Seen from the face that seats in the motor housing (register 58.4 mm), this part holds the rear shaft bearing of a robot joint, 27 x 4 mm, from 1 mm behind to 3 mm ahead, against 50 N of thrust either way. Four M2 screws on a 54 mm circle from 0° fix it and a 2 mm pin at 7.5° stands 1.3 mm into it; a drive board must rest 6.2 mm behind on four M2 studs (54 mm circle from 41°, 2.4 mm long beyond the board), and a loose pin must never reach it. A rear cover with a 58.4 mm bore centres on this part's rim, from 1.3 mm behind. Through or past it go a motor plug 3 mm wide at radius 18.6 from 142° to 198° and, from behind, twelve screws with 3.8 mm heads on a 54.2 mm circle at 22.5°, 52.5° and 67.5° in each quarter; ahead, the winding starts at 1.3 mm outside radius 16.5 and the rotor at 3.5. We build 1,500 joints a year.

Bearing seat, register and seat face set the shaft's position, so they are turned in one chucking from aluminium 6061-T6.

The rim is 2.4 mm thick under the screws and the web 1.8 mm. A 30 mm boss rises 2.8 mm inside the winding and ends short of the rotor. Its 27.02 mm seat leaves a film for adhesive, which takes thrust in both directions. A 24.4 mm shoulder backs the bearing.

Four posts, 4 mm across and reaching 6.2 mm back from the seat face, are milled out of a turned rim and tapped for the board's studs. That makes carrier and board supports one piece.

Twelve notches, 4.4 mm wide and open to the edge, let the screw heads and their key through after the carrier is fitted. The web has three arc slots, 6 mm wide. One passes the motor plug and the others save weight. The pin's hole is blind, 1.6 mm deep, so the pin can't drop onto the board.

CAD program (build123d, mm):

```python
"""Bearing carrier."""

from math import cos, radians, sin
from build123d import *

COVER_Z = 4.5
BOARD_Z = 10.7
HOUSING_Z = COVER_Z + 13
M2 = 2
M2_CLEAR = 2.2
DOWEL_CLEAR = 2.1
GLUE_PLAY = 0.04
SLIDE_PLAY = 0.01
EDGE, LEAD = 0.2, 0.3
SCREW_CIRCLE = 54  # the board's studs, the carrier's screws and its dowel
GEAR_CIRCLE = 54.2
GEAR_SCREW_STARTS = (22.5, 52.5, 67.5)
PHASE_ANGLES = (142, 170, 198)
SHAFT_BEARING = (20, 27, 4)
REAR_BEARING_Z = 17.5
REGISTER_D, REGISTER_DEPTH = 58.4, 1  # the carrier centres housing and cover
ABUTMENT_D = 24.4  # the shoulder behind a shaft bearing's outer ring
POCKETS = 4
CARRIER_Z = HOUSING_Z + REGISTER_DEPTH
CARRIER_RIM_T, CARRIER_RIM_BORE, CARRIER_WEB_T, CARRIER_BOSS_D, CARRIER_BOSS_H = 2.4, 48, 1.8, 30, 2.8
CARRIER_SCREWS = 4
CARRIER_DOWEL_ANGLE = 7.5
POST_D = 4
CARRIER_DOWEL_ROOM = 1.6
VENTS, VENT_R, VENT_W, VENT_ARC = 3, 19.5, 6, 66
CARRIER_NOTCH_W = 4.4  # lets the head of a gear screw through
BOARD_T = 1.6
POST_H = CARRIER_Z - BOARD_Z - BOARD_T
COVER_SCREWS = 4
COVER_SCREW_START = 41


def polar(r, angle):
    return r * cos(radians(angle)), r * sin(radians(angle))


def spaced(count, start=0):
    return [start + 360 * k / count for k in range(count)]


def on_circle(d, angles, z=0):
    return [(*polar(d / 2, a), z) for a in angles]


GEAR_SCREW_ANGLES = [turn + start for turn in spaced(POCKETS) for start in GEAR_SCREW_STARTS]
COVER_SCREW_ANGLES = spaced(COVER_SCREWS, COVER_SCREW_START)


def chamfered(corners):
    """A closed outline from corners (r, z); a third number chamfers that corner."""
    points = []
    for k, (r, z, *size) in enumerate(corners):
        for other in (corners[k - 1], corners[(k + 1) % len(corners)]) if size else ():
            way = Vector(other[0] - r, other[1] - z).normalized() * size[0]
            points.append((r + way.X, z + way.Y))
        if not size:
            points.append((r, z))
    return points


def half_section(corners):
    with BuildSketch(Plane.XZ) as section:
        Polygon(*chamfered(corners), align=None)
    return section.sketch


def arc_slot(r, middle, arc, width):
    with BuildSketch() as slot:
        SlotArc(Edge.make_circle(r, Plane.XY, middle - arc / 2, middle + arc / 2), width)
    return slot.sketch


CARRIER_R, REAR_SEAT_D = (REGISTER_D - SLIDE_PLAY) / 2, SHAFT_BEARING[1] + GLUE_PLAY / 2
CARRIER_SECTION = [
    (ABUTMENT_D / 2, -CARRIER_WEB_T), (CARRIER_RIM_BORE / 2, -CARRIER_WEB_T), (CARRIER_RIM_BORE / 2, -CARRIER_RIM_T),
    (CARRIER_R, -CARRIER_RIM_T), (CARRIER_R, 0, LEAD), (CARRIER_BOSS_D / 2, 0), (CARRIER_BOSS_D / 2, CARRIER_BOSS_H, EDGE),
    (REAR_SEAT_D / 2, CARRIER_BOSS_H, LEAD), (REAR_SEAT_D / 2, REAR_BEARING_Z - CARRIER_Z), (ABUTMENT_D / 2, REAR_BEARING_Z - CARRIER_Z)]
VENT_ANGLES = spaced(VENTS, PHASE_ANGLES[1])

with BuildPart() as carrier:
    revolve(half_section(CARRIER_SECTION), Axis.Z)
    with Locations(*on_circle(SCREW_CIRCLE, COVER_SCREW_ANGLES)):
        Cylinder(POST_D / 2, POST_H, align=(Align.CENTER, Align.CENTER, Align.MAX))
        Hole(M2 / 2)
    with Locations(*on_circle(SCREW_CIRCLE, spaced(CARRIER_SCREWS))):
        Hole(M2_CLEAR / 2)
    with BuildSketch():
        with Locations(*[Rot(Z=a) * Pos((GEAR_CIRCLE + CARRIER_NOTCH_W) / 2, 0) for a in GEAR_SCREW_ANGLES]):
            SlotCenterToCenter(CARRIER_NOTCH_W, CARRIER_NOTCH_W)
    extrude(amount=-CARRIER_RIM_T, mode=Mode.SUBTRACT)
    with Locations(*on_circle(SCREW_CIRCLE, [CARRIER_DOWEL_ANGLE])):
        Hole(DOWEL_CLEAR / 2, CARRIER_DOWEL_ROOM)
    for angle in VENT_ANGLES:
        extrude(arc_slot(VENT_R, angle, VENT_ARC, VENT_W), CARRIER_WEB_T, dir=(0, 0, -1), mode=Mode.SUBTRACT)

result = carrier.part
```
